The upper bearings of a vertical ball screw sit in an open-topped block. Something must hold their outer rings down while the screw turns through it.

Datum: screw axis, at the block's top face.
- The block's round nose is 84 mm across, with four M6 threads, 14 mm deep, on a 68 mm circle.
- The outer rings are 52 mm in diameter and stand 0.1 mm proud. The inner ring, 37 mm across, turns.
- A shaft nut turns on top of it, 35 mm across for its first 8 mm and 41.6 mm over its corners above that. With the coupling off, the part should lift away over this nut.
- A coupling 56 mm in diameter begins 30 mm up. A plate stands 54 mm to one side of the axis.
- Upward thrust is 6.5 kN continuous and 15.8 kN at peak.

Twelve are needed a year.

Because the rings stand proud, a flat disc clamps them without a turned step. It can be laser-cut from 10 mm S235 plate, deburred and blackened.

The 44 mm bore is set from both sides. It passes over the nut's corners with 1.2 mm all round and clears the inner ring by 3.5 mm, yet leaves 4 mm of overlap on the outer ring. The nut's corners begin 8 mm up, so they turn inside the top 2 mm of the bore, with the same 1.2 mm round them.

Thrust acts at a mean radius of 24 mm and the screws hold at 34 mm, a lever of 10 mm. Four screws cannot keep the disc flat, so it dishes, and the moment runs round it as 15,800 × 10 / 2π = 25,100 N mm. At the bore's edge of a 6 mm disc that would make 6 × 25,100 / (22 × 6² × ln(43.5 / 22)) = 280 MPa at peak, and S235 yields at 235 MPa. The disc is therefore 10 mm thick, which brings the peak down to 6 × 25,100 / (22 × 10² × ln(43.5 / 22)) = 100 MPa, and continuous load makes 41 MPa. M6 × 20 screws reach 9.9 mm into the block. Each M6 screw carries 4 kN at peak. Tightened to 7 N m, it pulls with about 5.8 kN, so peak thrust does not slacken the rings. The disc rests on the proud rings alone, so this pull dishes it too, and makes 4 × 5,800 / 15,800 × 100 = 150 MPa. Screws tightened in full, to about 10 kN each, would make 250 MPa and yield it, so a torque wrench is needed. The 87 mm outside covers the block's nose and stays 10.5 mm from the plate beside it.

CAD program (FreeCAD, mm):

```python
"""Bearing cap. Its underside is z = 0, which lies on the proud rings, 0.1 mm above the block's top face."""

from math import cos, radians, sin
import FreeCAD as App
import Part
from FreeCAD import Vector

CLEAR = {3: 3.4, 4: 4.5, 5: 5.5, 6: 6.6, 8: 9, 10: 11, 12: 13.5, 16: 17.5}  # ISO 273 medium
PILLOW_R = 42
PILLOW_HOLE = 44
CAP_PCD = 68


def bolt_circle(d, count, start=0):
    return [(d / 2 * cos(radians(start + 360 * k / count)), d / 2 * sin(radians(start + 360 * k / count))) for k in range(count)]


def on(z, points):
    return [Vector(x, y, z) for x, y in points]


def boss(d, z0, z1):
    return Part.makeCylinder(d / 2, z1 - z0, Vector(0, 0, z0))


def holes(d, depth, mouths):
    """Holes that start at mouths, on a face that looks up."""
    return [Part.makeCylinder(d / 2, depth, m, Vector(0, 0, -1)) for m in mouths]


part = boss(2 * PILLOW_R + 3, 0, 10)  # thick enough not to yield as it dishes between its screws
part = part.cut(boss(PILLOW_HOLE, 0, 10))
part = part.cut(holes(CLEAR[6], 10, on(10, bolt_circle(CAP_PCD, 4, 45))))

result = part
Part.show(result)
```
